A sprung wheel arm needs a fixed upper stop inside its coil spring. Measure everything down from the underside of the steel wing that the spring bears on. The wing is 6 mm thick with a 6.6 mm hole on the spring's axis, and an M6 x 16 screw comes through it from above. The spring is 21 mm outside, of 1.8 mm wire. At rest the arm's tail lies 51 mm down. A rubber buffer, 16 mm across and 5 mm thick, must hang with its lower face 36.7 mm down. A shoulder screw with an 8 mm shank and an M6 x 11 thread hangs from the same axis and guides the tail. The hardest stop gives 115 N upwards. Make 600 a year, for dry indoor use.

The buffer's face at 36.7 mm, less its 5 mm thickness, sets the length at 31.7 mm. The spring leaves 21 − 3.6 = 17.4 mm inside. A 16 mm bar clears it by 0.7 mm all round, keeps it upright and, inside its chamfer, gives the buffer a face 15 mm across.

Load hardly matters: 115 N on the 173 mm² left round the thread is 0.7 MPa. I therefore take 6061 bar, which turns quickly.

Both screws are M6 on one axis. A single 5 mm hole is drilled right through and tapped 14 mm deep from each end. The upper screw gets 16 − 6 = 10 mm of thread and the guide its full 11 mm, and the two do not meet. The lower rim has a 0.5 mm chamfer.

The part in build123d (millimetres):

```python
"""Spring post. Z = 0 is its lower end, against the buffer; its top, at z = 31.7, meets the wing.

BRIDGE_TOP (the wing's underside), AXLE_Z, SPRING_Z (the tail's top) and POST_Z are heights above the floor.
"""

import math
from build123d import *

UP = (Align.CENTER, Align.CENTER, Align.MIN)


def rim(builder, d, z):
    """The round edge that is nearest to this diameter and height."""
    return min(builder.edges().filter_by(GeomType.CIRCLE), key=lambda edge: math.hypot(2 * edge.radius - d, edge.arc_center.Z - z))


LEAD_IN = 0.5
BRIDGE_TOP = 136
WHEEL_D = 160
AXLE_Z = WHEEL_D / 2
ARM_TAIL_T = 10
END_THREAD = 14
SPRING_Z = AXLE_Z + ARM_TAIL_T / 2
POST_D = 16
BUFFER_T = 5
BUFFER_GAP = 14.3
POST_Z = SPRING_Z + BUFFER_GAP + BUFFER_T

with BuildPart() as post:
    Cylinder(POST_D / 2, BRIDGE_TOP - POST_Z, align=UP)
    chamfer(rim(post, POST_D, 0), LEAD_IN)
    Hole(2.5)
    with Locations((0, 0, 0), (0, 0, BRIDGE_TOP - POST_Z)):
        Hole(3, END_THREAD)

result = post.part
```
